The front of a tilting camera pod: it holds window and lamp glasses and closes the housing. x is across, z up from the lens axis.

- Housing face: 17.5 mm ahead of the tilt axis, radius 43.5, cut to 59 wide. M2.5 threads at (±10, ±39.5), (±26.6, ±29.8), (±26.6, ±12.5). Dowels, 2.5 mm, 2.5 proud, at (26.6, 21) and (-26.6, -21). Its O-ring runs 8.2 mm outside the lamps' rectangle, and at lens height bulges out to x = ±25.7, round the holes of two set screws.
- Window: 34 x 3 mm, with a 1.5 mm O-ring round its edge, held from behind by an M38 x 0.75 ring.
- Four lamps at (±15, ±28.5): glass 12 x 2, 1 mm O-ring, 10 mm lens in a 13.58 mm press-in holder.
- Plate and lamp boards stand 3.6 mm proud, within 6.5 mm of the lamps' rectangle. Screw heads, 3.8 mm across, stand 5.6 mm proud at (±6.3, ±25) and 4 mm at (±12.5, ±15.5); the camera's barrel, 27 mm across, stands 6 mm proud.
- Swing: between arms 60 mm apart, within 55 mm of the tilt axis.
- Water 1 bar, gas 0.5 bar.
- 300 yearly.

The window's seat and thread must be concentric, so the part starts as a turned disc of 6061-T6. Flats, notches and lamp seats are milled, and it is anodised.

It is 14.5 mm deep. The face narrows to radius 38, which keeps every front corner within 50 mm of the tilt axis.

Glasses go in from behind, each against a lip. The window's lip leaves a 31 mm opening. Gas presses the window on it with 0.05 MPa × 908 mm² = 45 N; water presses it back on the threaded ring with 91 N. Each lamp port steps from 10 to 12.1 to 13.5 mm, for lens opening, glass, and O-ring with holder.

The room for plate and boards stops 7 mm outside the lamps' rectangle, which leaves a flat face for the housing's O-ring. Twelve screws stand outside that seal, in notches open to the rim, with 2.5 mm of metal under their heads. Two shallow holes fit the dowels.

CAD program (build123d, mm):

```python
"""Bezel. Its origin lies on the tilt axis; z runs backward along the lens axis, and y is down."""

from math import atan2, degrees, hypot
from build123d import *

CLEAR = {2: 2.4, 2.5: 2.9, 3: 3.4, 4: 4.5, 5: 5.5}
EDGE = 0.3
LEAD = 0.5
THIN_DEEP = 1.15
POD_X = 29.5
POD_R = 43.5
FACE_U = -32
SEAM_U = -17.5
FACE_R, FACE_X, CONE_U, SIDE_CHAMFER_U = 38, 23.5, -24, -26
LAMPS = [(x, z) for x in (-15, 15) for z in (-28.5, 28.5)]
LAMP_MOUTH, LENS_D, LAMP_GLASS_U = 12.5, 10, -29.3
LAMP_GLASS = (12, 2)
LAMP_BORE = 13.5
LAMP_STEP_U = -28.8
BEZEL_SCREWS = [(sx * x, sz * z) for x, z in ((10, 39.5), (26.6, 29.8), (26.6, 12.5)) for sx in (-1, 1) for sz in (-1, 1)]
BEZEL_NOTCH = 6
BEZEL_SEAT_U = -20
BEZEL_PINS, BEZEL_PIN, BEZEL_PIN_DEEP = [(26.6, 21), (-26.6, -21)], (2.5, 6), (3.5, 3)
WINDOW_MOUTH, WINDOW_OPEN, GLASS_D, GLASS_T, GLASS_U = 34, 31, 34, 3, -29
WINDOW_M = 38
WINDOW_STEP_U = -28.2
BEZEL_ROOM_R, BEZEL_ROOM_U, LAMP_ROOM_U, LAMP_ROOM_Z = 7, -22, -24, 20.5  # the radius is about the lamps
BEZEL = [(WINDOW_MOUTH / 2, FACE_U), (FACE_R, FACE_U), (POD_R, CONE_U), (POD_R, SEAM_U, EDGE), (WINDOW_M / 2, SEAM_U),
         (WINDOW_M / 2, GLASS_U + GLASS_T - 0.3), (GLASS_D / 2 + THIN_DEEP, GLASS_U + GLASS_T - 0.3, 0.2), (GLASS_D / 2 + THIN_DEEP, WINDOW_STEP_U),
         (GLASS_D / 2 + 0.05, WINDOW_STEP_U), (GLASS_D / 2 + 0.05, GLASS_U), (WINDOW_OPEN / 2, GLASS_U), (WINDOW_OPEN / 2, FACE_U + 1.5)]
DOWN = (Align.CENTER, Align.CENTER, Align.MAX)


def corners(section):
    """The section's points, with its chamfers worked out."""
    points = []
    for before, here, after in zip(section[-1:] + section, section, section[1:] + section[:1]):
        if len(here) == 2:
            points.append(here)
            continue
        for other in (before, after):
            step = here[2] / hypot(other[0] - here[0], other[1] - here[1])
            points.append((here[0] + (other[0] - here[0]) * step, here[1] + (other[1] - here[1]) * step))
    return points


def outline(points, plane=Plane.XY):
    with BuildSketch(plane) as sketch:
        with BuildLine():
            Polyline(*corners(points), close=True)
        make_face()
    return sketch.sketch


def half(section):
    return outline(section, Plane.XZ)


def mirrored(right_half):
    return right_half + [(-x, *rest) for x, *rest in reversed(right_half)]


def hole(d, depth):
    Cylinder(d / 2, depth, align=DOWN, mode=Mode.SUBTRACT)


def mouth(d, size=LEAD):
    """The lead-in chamfer of a bore, or a countersink."""
    Cone(d / 2, d / 2 + size, size, align=DOWN, mode=Mode.SUBTRACT)


def round_lamps(radius):
    """A rectangle whose corners are round about the four lamps."""
    with BuildSketch() as sketch:
        RectangleRounded(2 * (LAMPS[-1][0] + radius), 2 * (LAMPS[-1][1] + radius), radius)
    return sketch.sketch


def notch_angle(x, y):
    return degrees(atan2(y if abs(y) > 20 else 0, x))


with BuildPart() as part:
    revolve(half(BEZEL), Axis.Z)
    sides = mirrored([(FACE_X, FACE_U), (POD_X, SIDE_CHAMFER_U), (POD_X, SEAM_U)])
    extrude(half(sides), POD_R + 1, both=True, mode=Mode.INTERSECT)
    # room for the camera plate and the lamp boards
    extrude(Pos(0, 0, SEAM_U) * round_lamps(BEZEL_ROOM_R), BEZEL_ROOM_U - SEAM_U, mode=Mode.SUBTRACT)
    with BuildSketch(Plane.XY.offset(BEZEL_ROOM_U)) as lamp_rooms:
        add(round_lamps(BEZEL_ROOM_R))
        Rectangle(80, 2 * LAMP_ROOM_Z, mode=Mode.SUBTRACT)
        fillet([v for v in lamp_rooms.vertices() if abs(abs(v.Y) - LAMP_ROOM_Z) < 0.01], 2.1)
    extrude(amount=LAMP_ROOM_U - BEZEL_ROOM_U, mode=Mode.SUBTRACT)
    # lamp ports: the seats of O-ring and glass behind a lip
    with Locations([(x, y, SEAM_U) for x, y in LAMPS]):
        hole(LAMP_BORE, SEAM_U - LAMP_STEP_U)
        hole(LAMP_GLASS[0] + 0.1, SEAM_U - LAMP_GLASS_U)
        hole(LENS_D, SEAM_U - FACE_U)
    with Locations([Pos(x, y, FACE_U) * Rot(180, 0, 0) for x, y in LAMPS]):
        mouth(LENS_D, (LAMP_MOUTH - LENS_D) / 2)
    with Locations([(x, -z, SEAM_U) for x, z in BEZEL_PINS]):
        hole(BEZEL_PIN[0] + 0.05, BEZEL_PIN_DEEP[1])
    # screw notches, open to the rim
    with BuildSketch(Plane.XY.offset(FACE_U)):
        for x, y in BEZEL_SCREWS:
            with Locations(Pos(x, y) * Rot(0, 0, notch_angle(x, y)) * Pos(BEZEL_NOTCH / 2, 0)):
                SlotCenterToCenter(BEZEL_NOTCH, BEZEL_NOTCH)
    extrude(amount=BEZEL_SEAT_U - FACE_U, mode=Mode.SUBTRACT)
    with Locations([(x, y, SEAM_U) for x, y in BEZEL_SCREWS]):
        hole(CLEAR[2.5], SEAM_U - BEZEL_SEAT_U)

result = part.part
```
